Something has to reach forward from the drone's front crossbeam and carry the obstacle radar on top and the camera below.

Datum: the middle of the crossbeam's front face, X forward, Z up. The crossbeam is a hollow section, 50 mm high, and screws can come through it from behind.
- Radar, 620 g, centre of mass at X 155: two feet, X 85 to 143 and 47 to 74 mm from the centre line, with screws at (93, ±66.5), their undersides at Z 24. Its lead comes down between the feet.
- Camera bracket: 46 mm wide, X 4 to 103, its top at Z -32, with screws at X 25 and X 53 on the centre line. The camera's lead passes through a 13 mm hole in the bracket at X 71, whose edge is sharp sheet metal.

At full thrust on an empty tank everything weighs 4.6 times as much. Expect sun, spray and hosing. We need 2,000 a year.

At 4.6 g the radar weighs 28 N, and 155 mm out that makes 4.3 N m at the crossbeam. Four M4 screws, in rows 24 mm apart, take it as about 180 N a row. The load is small, so stiffness and cost decide, and one moulding in glass-filled nylon replaces a folded and riveted bracket.

It is a tub, open at the top, with walls of about 2.8 mm; the core's draft thins the back one to 2.2 mm at the rim. The 56 mm deep sides act as two beams from the crossbeam to the radar, and the open top lets the leads in and the tool's core out. Two ribs stiffen the floor over the camera.

The radar's screws lie outside the 124 mm wide tub, so ears 13 mm deep stand on its sides, with pilot holes for tapping screws. Two short posts inside take the camera bracket's screws. A collar under the floor reaches through the bracket's 13 mm hole and keeps the camera's lead off its edge.

The model, in FreeCAD:

```python
"""Chin. Reaches forward from the crossbeam under the radar, and carries the camera.

The origin is the drone's own: the middle of the crossbeam's front face lies at X 293, Z 552.
"""

import math
import FreeCAD as App
import Part
from FreeCAD import Vector

LEVEL = {1: 552, -1: 476}  # heights of the front and the rear crossbeam's middle
CROSS_X = 293
BOX_Y = 45
BOX_BOLTS = [(y, z) for y in (-BOX_Y, BOX_Y) for z in (-12, 12)]
CHIN_Z, CHIN_HALF, CHIN_FRONT = (520, 576), 62, 442
RADAR_BOLT = (386, 66.5)
CAMERA_BOLTS = (318, 346)
CAMERA_PORT = 364
CAMERA_BUSH = 13


def tan(degrees):
    return math.tan(math.radians(degrees))


def rect(x0, x1, y0, y1, r=0):
    return [(x0, y0, r), (x1, y0, r), (x1, y1, r), (x0, y1, r)]


def outline(points, inset=0, z=0):
    """A wire around convex corners (x, y) or (x, y, radius), drawn in by inset."""
    if sum(a[0] * b[1] - b[0] * a[1] for a, b in zip(points, [*points[1:], points[0]])) < 0:
        points = points[::-1]
    corners, edges, ends = [Vector(p[0], p[1], z) for p in points], [], []
    for k, corner in enumerate(corners):
        come = (corner - corners[k - 1]).normalize()
        go = (corners[(k + 1) % len(corners)] - corner).normalize()
        turn = come.getAngle(go)
        inward = (go - come).normalize()
        tip = corner + inward * (inset / math.cos(turn / 2))
        r = points[k][2] if len(points[k]) > 2 else 0
        r = r and r - inset
        reach = r * math.tan(turn / 2)
        middle = tip + inward * (r / math.cos(turn / 2) - r)
        ends.append((tip - come * reach, middle, tip + go * reach))
    for (_, _, last), (first, middle, second) in zip([ends[-1], *ends], ends):
        if (first - last).Length > 1e-5:
            edges.append(Part.LineSegment(last, first).toShape())
        if (second - first).Length > 1e-5:
            edges.append(Part.Arc(first, middle, second).toShape())
    return Part.Wire(edges)


def prism(points, start, end, draft, inset=0):
    """An outline carried from height start to height end; draft narrows it toward the end."""
    narrowed = inset + abs(end - start) * tan(draft)
    return Part.makeLoft([outline(points, inset, start), outline(points, narrowed, end)], True, True)


def cone(base, d, height, draft, way):
    return Part.makeCone(d / 2, d / 2 - height * tan(draft), height, base, way)


UP, DOWN = Vector(0, 0, 1), Vector(0, 0, -1)
BOX_WALL = 2.8


def back_pins(wall, level):
    """The holes for the screws that come through a crossbeam."""
    return [cone(Vector(wall, y, level + z), 4.6, 4, 1, Vector(1, 0, 0)) for y, z in BOX_BOLTS]


CHIN_PLAN = (CROSS_X - 6, CHIN_FRONT, -CHIN_HALF, CHIN_HALF)
RADAR_BOLTS = [(RADAR_BOLT[0], s * RADAR_BOLT[1]) for s in (1, -1)]
ROUND_END = 560  # below this height the sloping front has cut off the plan's round corners


def chin_body(wall=0):
    top, inset = CHIN_Z[1] + (wall > 0), wall * 0.99
    upper = prism(rect(*CHIN_PLAN, 4), top, ROUND_END, 1.5, inset)
    lower = prism(rect(*CHIN_PLAN), ROUND_END, CHIN_Z[0] - 1, 1.5, inset + (top - ROUND_END) * tan(1.5))
    plan = upper.fuse(lower).removeSplitter()

    points = [(CROSS_X, CHIN_Z[0]), (398, CHIN_Z[0], 8), (428, 545, 6), (CHIN_FRONT + 5, 590), (CROSS_X - 0.8 * (wall > 0), 590)]
    if wall:
        points[0] = (CROSS_X, CHIN_Z[0])
    side = Part.Face(outline(points, wall))
    side.rotate(Vector(0, 0, 0), Vector(1, 0, 0), 90)
    side.translate(Vector(0, -90, 0))
    return plan.common(side.extrude(Vector(0, 180, 0))).removeSplitter()


chin = chin_body().cut(chin_body(BOX_WALL))

# ears for the radar
ears = [
    prism(rect(x - 4, x + 4, math.copysign(CHIN_HALF - 1.5, y), y + math.copysign(4, y), 2), CHIN_Z[1], CHIN_Z[1] - 13, 1)
    for x, y in RADAR_BOLTS
]
chin = chin.fuse(ears).removeSplitter()
chin = chin.cut([cone(Vector(x, y, CHIN_Z[1]), 2.9, 13, 0.6, DOWN) for x, y in RADAR_BOLTS])

chin = chin.fuse([cone(Vector(x, 0, CHIN_Z[0] + 1), 7, 7, 1, UP) for x in CAMERA_BOLTS]).removeSplitter()
chin = chin.cut([Part.makeCylinder(2.3 / 2, 8, Vector(x, 0, CHIN_Z[0])) for x in CAMERA_BOLTS])

# keeps the camera's lead off the bracket's edge
chin = chin.fuse(cone(Vector(CAMERA_PORT, 0, CHIN_Z[0] + 1), CAMERA_BUSH - 0.4, 4, 1, DOWN)).removeSplitter()
chin = chin.cut(Part.makeCylinder(9 / 2, 7, Vector(CAMERA_PORT, 0, CHIN_Z[0] - 3)))

ribs = [prism(rect(CROSS_X + 1, 396, s * 29, s * 31.2), CHIN_Z[0] + 1, CHIN_Z[0] + 12, 1) for s in (1, -1)]
chin = chin.fuse(ribs).removeSplitter()
chin = chin.cut(back_pins(CROSS_X, LEVEL[1]))

result = chin.removeSplitter()
Part.show(result)
```
